This is the one fastener that the customer sees: it holds a switch in the front of a control panel, and is tightened by hand.

The switch's nose has an M22 x 1 thread and comes through a hole of 22.3 to 22.7 in sheet 1 to 4 thick. It ends 8.7 in front of the panel's back face. On the thickest sheet the part must still lie wholly on the thread. Behind the panel it draws up a rubber gasket, 1.5 thick, until that is squeezed by 0.3; the gasket does the sealing.

Installers often hold it the wrong way round or start it askew on a plastic thread, so it should forgive that. Wet hands must be able to grip it. The front gets hosed down. 20,000 a year.

On 4 mm sheet the nose leaves 8.7 - 4 = 4.7 mm for the nut. I make it 3.8 high, nearly four turns of thread.

It is 28.3 across. Round the largest hole, 22.7, that leaves a bearing ring about 2.5 wide inside the flutes.

Aluminium A380 casts well and is left bare; hosing may dull it. Die casting gives the grip for nothing: 72 shallow flutes, 0.3 deep, with 1 degree of draft so that they leave the mould. The thread is then drilled and tapped right through.

The bore opens to 22.2 at both faces, so the nut finds a plastic thread from either side without cutting into it. A bevel of 0.7 breaks the front edge where fingers meet it.

CAD program (CadQuery, mm):

```python
"""Ring nut."""

from math import cos, radians, sin, tan
import cadquery as cq

FULL_DRAFT = 1
NOSE_D = 22
NUT_D, NUT_H, NUT_BEVEL, NUT_LEAD, FLUTES, FLUTE = 28.3, 3.8, 0.7, 0.1, 72, 0.3
KNURL = [
    ((NUT_D / 2 - depth) * cos(radians((i + part) * 360 / FLUTES)), (NUT_D / 2 - depth) * sin(radians((i + part) * 360 / FLUTES)))
    for i in range(FLUTES)
    for part, depth in ((-0.2, 0), (0.2, 0), (0.5, FLUTE))
]


def inset(points, distance):
    """Moves the sides of a counter-clockwise polygon inward, keeping its corners sharp."""
    corners = [cq.Vector(*p) for p in points]
    normals = [cq.Vector(0, 0, 1).cross((b - a).normalized()) for a, b in zip(corners, corners[1:] + corners[:1])]
    return [
        p + (before + after) * (distance / (1 + before.dot(after)))
        for p, before, after in zip(corners, normals[-1:] + normals[:-1], normals)
    ]


def boss(points, height, angle):
    """A prism on the XY plane, narrowing upward by the draft angle."""
    bottom = [cq.Vector(*p) for p in points]
    top = [p + cq.Vector(0, 0, height) for p in inset(points, height * tan(radians(angle)))]
    outlines = [bottom, top]
    for i in range(len(points)):
        j = (i + 1) % len(points)
        outlines.append([bottom[i], bottom[j], top[j], top[i]])
    faces = [cq.Face.makeFromWires(cq.Wire.makePolygon(outline, close=True)) for outline in outlines]
    return cq.Workplane(obj=cq.Solid.makeSolid(cq.Shell.makeShell(faces)))


bore = NOSE_D

mouth = NOSE_D / 2 + NUT_LEAD
lead = (mouth - bore / 2) * tan(radians(30))

ring = (
    cq.Workplane("XZ")
    .polyline([
        (mouth, 0),
        (NUT_D / 2 - NUT_BEVEL + NUT_H, 0),
        (NUT_D / 2 - NUT_BEVEL, NUT_H),
        (mouth, NUT_H),
        (bore / 2, NUT_H - lead),
        (bore / 2, lead),
    ])
    .close()
    .revolve(360, (0, 0, 0), (0, 1, 0))
)
nut = boss(KNURL, NUT_H, FULL_DRAFT).intersect(ring)

result = nut
```
